Under the wire runs a free wheel that measures how far the trolley has gone. Design its core; rubber is moulded onto it.

The core turns with an 8 mm stainless axle (7.99 mm). It is clamped endwise between a 12 mm spacer and an M8 washer that stand 40 mm apart. The finished rubber is 112 mm in diameter and 40 mm wide. Its groove has a bottom of 13 mm radius, 30 mm from the axis, and opens to 31 mm at the rim. The rubber's sides must not spread when the wire pushes against them.

Springs press the wheel to the wire with about 20 N. It sits at the end of a sprung arm, so weight counts. Rain and road dust; 10 pieces a year.

The rubber needs a hub to grip and something to back its sides, so the core is a spool: a hub with a flange at each end, turned from 6061 bar in place of heavier steel.

Overall width is 40 mm, the clamped length. At the rim the groove leaves only 4.5 mm at each side. The flanges take 2.5 mm of that and reach 109 mm in diameter, so they back the thin sides almost to the edge, while 1.5 mm of rubber still covers the metal at the rim.

The hub is 20 mm in diameter, 6 mm of wall round the axle, and leaves 20 mm of rubber under the groove. The wheel drives nothing, so the nut's clamping turns the axle with it and no keyway is cut. The bore has a 0.5 mm lead-in at each end.

The model, in build123d:

```python
"""Measuring spool."""

from typing import NamedTuple
from build123d import *

LEAD_IN = 0.5


class Wheel(NamedTuple):
    width: float
    mouth: float
    flange_d: float
    flange_t: float
    hub_d: float
    bore: float
    seat: float  # radius of the circle that the flanks touch
    root: float  # radius at the bottom of the groove


IDLER = Wheel(width=40, mouth=31, flange_d=109, flange_t=2.5, hub_d=20, bore=8, seat=13, root=13)  # it rolls on the bottom of its groove, whatever the wire
Z = Vector(0, 0, 1)
LOW = (Align.CENTER, Align.CENTER, Align.MIN)


def toward(at, way):
    """The place of a round part at a point, with its axis along a direction."""
    return Location(Plane(origin=at, z_dir=way))


def outline(corners):
    """A polygon from (u, v) or (u, v, corner radius)."""
    points = [c[:2] for c in corners]
    turning = sum(a[0] * b[1] - a[1] * b[0] for a, b in zip(points, points[1:] + points[:1]))
    with BuildSketch(mode=Mode.PRIVATE) as shape:
        Polygon(*(points if turning > 0 else points[::-1]), align=None)
        for corner in corners:
            if len(corner) > 2:
                fillet(shape.vertices().sort_by_distance((*corner[:2], 0))[0], corner[2])
    return shape.sketch


def lead_in(at, way, d, size=LEAD_IN):
    with Locations(toward(at, way)):
        Cone(d / 2 + size, d / 2, size, align=LOW, mode=Mode.SUBTRACT)


def turned(corners, axis=Axis.Z, mode=Mode.ADD):
    """Revolves (radius, place along the axis) about Z or Y."""
    revolve((Plane.XZ if axis == Axis.Z else Plane.XY) * outline(corners), axis, mode=mode)


def spool_section(wheel, bore):
    half, web, rim, hub = wheel.width / 2, wheel.width / 2 - wheel.flange_t, wheel.flange_d / 2, wheel.hub_d / 2
    return [(bore / 2, -half), (rim, -half), (rim, -web), (hub, -web), (hub, web), (rim, web), (rim, half), (bore / 2, half)]


def spool(wheel):
    turned(spool_section(wheel, wheel.bore))
    for v in (-1, 1):
        lead_in((0, 0, v * wheel.width / 2), Z * -v, wheel.bore)


with BuildPart() as part:
    spool(IDLER)

result = part.part
```
